Where a tilting shaft leaves a weatherproof body, a rubber lip seal needs a smooth track to run on. The shaft itself is too thin for it. Positions count from the arm's hub face inward.

- Shaft: 20 mm across.
- Arm hub at 0: 31.7 mm across, with a 6 mm keyway reaching 12.8 mm from the axis. Water must not creep in through that keyway.
- Ball bearing at 12 mm, inner ring 27 mm across its shoulder.
- Lip seal 25 × 47 × 7 from 4 to 11 mm, already in the body when this part is pushed in from outside.
- An O-ring, 27 mm bore and 1.5 mm cord, is available.
- The part is clamped between arm and bearing; allow 5 kN.
- Slow swings of 80°, rain and dust, -15 to +50 °C.
- Two per machine, 4,000 a year.

The seal's lip would soon leak on a rusty track, so the sleeve is stainless steel 303, turned from tube. The 25 mm track is plunge-ground, which leaves no spiral marks to pump water past the lip.

The arm's keyway needs its own seal. At the hub face I turn a step 27.2 mm across and 1.15 mm long, backed by a flange of 31.6 mm. The O-ring sits on the step and is squeezed from 1.5 to 1.15 mm against the hub. The keyway's corners lie 13.1 mm from the axis, inside the step's 13.6 mm, so the ring surrounds them.

The inner end tapers by 0.6 mm on the radius over 1.5 mm, so that it opens the lip without cutting it. A sharp corner at its tip, 23.8 mm across, could still nick the lip, as it goes through first, so I round it by 0.2 mm. The bearing's own rounded corner takes up to 1 mm of the radius, so that end bears only from 22 to about 23.5 mm across. That is about 54 mm²: 93 MPa at 5 kN, still less than half of the steel's yield point of about 200 MPa. The bore is 20.06 mm and the length 12 mm.

The part in build123d (millimetres):

```python
"""Seal sleeve."""

from build123d import *

O_GROOVE = (2, 1.15)
TILT_BEARING, TILT_BEARING_X = (20, 42, 12), 65  # 6004
TILT_SEAL = (25, 47, 7)
SLEEVE_FLANGE_D, SLEEVE_FLANGE_T, SLEEVE_RING = 31.6, 3.3, 27
ARM_X = 105
ARM_HUB_L = 16


def outline(points):
    """A sketch through corners (x, y), or (x, y, radius) where a corner is rounded."""
    with BuildSketch() as sketch:
        corners = [p[:2] for p in points]
        clockwise = sum(a[0] * b[1] - a[1] * b[0] for a, b in zip(corners, corners[1:] + corners[:1])) < 0
        Polygon(*(corners[::-1] if clockwise else corners), align=None)
        for x, y, radius in (p for p in points if len(p) > 2):
            fillet(sketch.vertices().sort_by_distance((x, y, 0))[0], radius)
    return sketch.sketch


def turned(profile):
    """A solid of revolution about z, from its corners (radius, z)."""
    with BuildPart() as solid:
        with BuildSketch(Plane.XZ):
            add(outline(profile))
        revolve(axis=Axis.Z)
    return solid.part


SEAL_SLEEVE = (TILT_BEARING[0] + 0.06, TILT_SEAL[0], ARM_X - ARM_HUB_L - TILT_BEARING_X - TILT_BEARING[2])


def sleeve_profile():
    """The seal sleeve's outside, from the arm to the bearing. The O-ring on its step shuts the arm's keyway off from the rain."""
    step, flange, track, length = SLEEVE_RING / 2 + 0.1, SLEEVE_FLANGE_D / 2, SEAL_SLEEVE[1] / 2, SEAL_SLEEVE[2]
    return [(step, 0), (step, O_GROOVE[1]), (flange, O_GROOVE[1]), (flange, SLEEVE_FLANGE_T), (track, SLEEVE_FLANGE_T), (track, length - 1.5),
        (track - 0.6, length, 0.2)]  # rounded, as it goes through the seal's lip first


bore, length = SEAL_SLEEVE[0] / 2, SEAL_SLEEVE[2]

result = turned([(bore, 0.3), (bore + 0.3, 0), *sleeve_profile(), (bore + 0.3, length), (bore, length - 0.3)])
```
